The male doll of a dancing pair wants a brimmed hat, red, glued on. His wooden head is round and 16 mm across from 11 to 13.5 mm above the neck. From there it narrows to 6 mm across at its top, 19.2 mm up. The hat should sit low enough to grip the full width.

Weight matters: the two dolls balance on one lever, so keep it to 3 g. His loose wooden arms reach 49 mm from pivots 16 mm to either side. They fly up and strike the hat several times a minute, and it mustn't crease. Guests touch it, so it may have no sharp edge. A ribbon 2.5 mm wide goes round the crown. 300 a year, with money for a simple former but not for press tools.

A round hat can be spun over one mandrel, which is all the tooling that 300 a year should carry. Soft aluminium spins well and is light. At 0.6 mm thick the hat has some 1,350 mm² of surface, so it weighs about 2.2 g. The same hat in brass would weigh about 7 g.

The crown is 16.1 mm across inside, a close fit on the head for the glue, and 9.2 mm deep. Its inside top sits 1.4 mm above the head, so the wall reaches down to the full 16 mm.

The brim goes out to 17 mm radius and droops by 8°. That carries it over the arms' pivots, so a raised arm meets it. The corners have a 1.2 mm radius on the head's side. At 0.6 mm the edge is thick enough to be tumbled blunt before painting.

CAD program (FreeCAD, mm):

```python
"""Hat. Spun, its crown down; the brim is thick enough to be tumbled blunt."""

from math import cos, pi, radians, sin, tan
import FreeCAD as App
import Part
from FreeCAD import Vector

HAT_R = 8.05
HAT_T = 0.6
HAT_CROWN = 9.2
HAT_CORNER = 1.2
BRIM_R = 17
BRIM_DROOP = 8


def hat_profile(t=0):
    """The inside of the hat, from the middle of its crown to the edge of the brim, moved outwards by t."""
    droop = radians(BRIM_DROOP)
    brim_z = HAT_CROWN + (BRIM_R - HAT_R) * tan(droop)
    bend_z = HAT_CROWN - HAT_CORNER * tan((pi / 2 - droop) / 2)

    def on_crown_corner(angle):
        r = HAT_CORNER + t
        return Vector(HAT_R - HAT_CORNER + r * cos(angle), 0, HAT_CORNER + r * sin(angle))

    def on_brim_corner(angle):
        r = HAT_CORNER - t
        return Vector(HAT_R + HAT_CORNER + r * cos(angle), 0, bend_z + r * sin(angle))

    start = Vector(0, 0, -t)
    a, b, c = [on_crown_corner(angle) for angle in (-pi / 2, -pi / 4, 0)]
    brim_angle = pi / 2 + droop
    d, e, f = [on_brim_corner(angle) for angle in (pi, (pi + brim_angle) / 2, brim_angle)]
    end = Vector(BRIM_R + t * sin(droop), 0, brim_z - t * cos(droop))

    edges = [
        Part.LineSegment(start, a).toShape(),
        Part.Arc(a, b, c).toShape(),
        Part.LineSegment(c, d).toShape(),
        Part.Arc(d, e, f).toShape(),
        Part.LineSegment(f, end).toShape(),
    ]
    return edges, start, end


inside, inside_start, inside_end = hat_profile()
outside, outside_start, outside_end = hat_profile(HAT_T)
rim = Part.LineSegment(inside_end, outside_end).toShape()
middle = Part.LineSegment(outside_start, inside_start).toShape()
profile = Part.Face(Part.Wire(inside + [rim] + outside[::-1] + [middle]))
hat = profile.revolve(Vector(0, 0, 0), Vector(0, 0, 1), 360)

result = hat
Part.show(result)
```
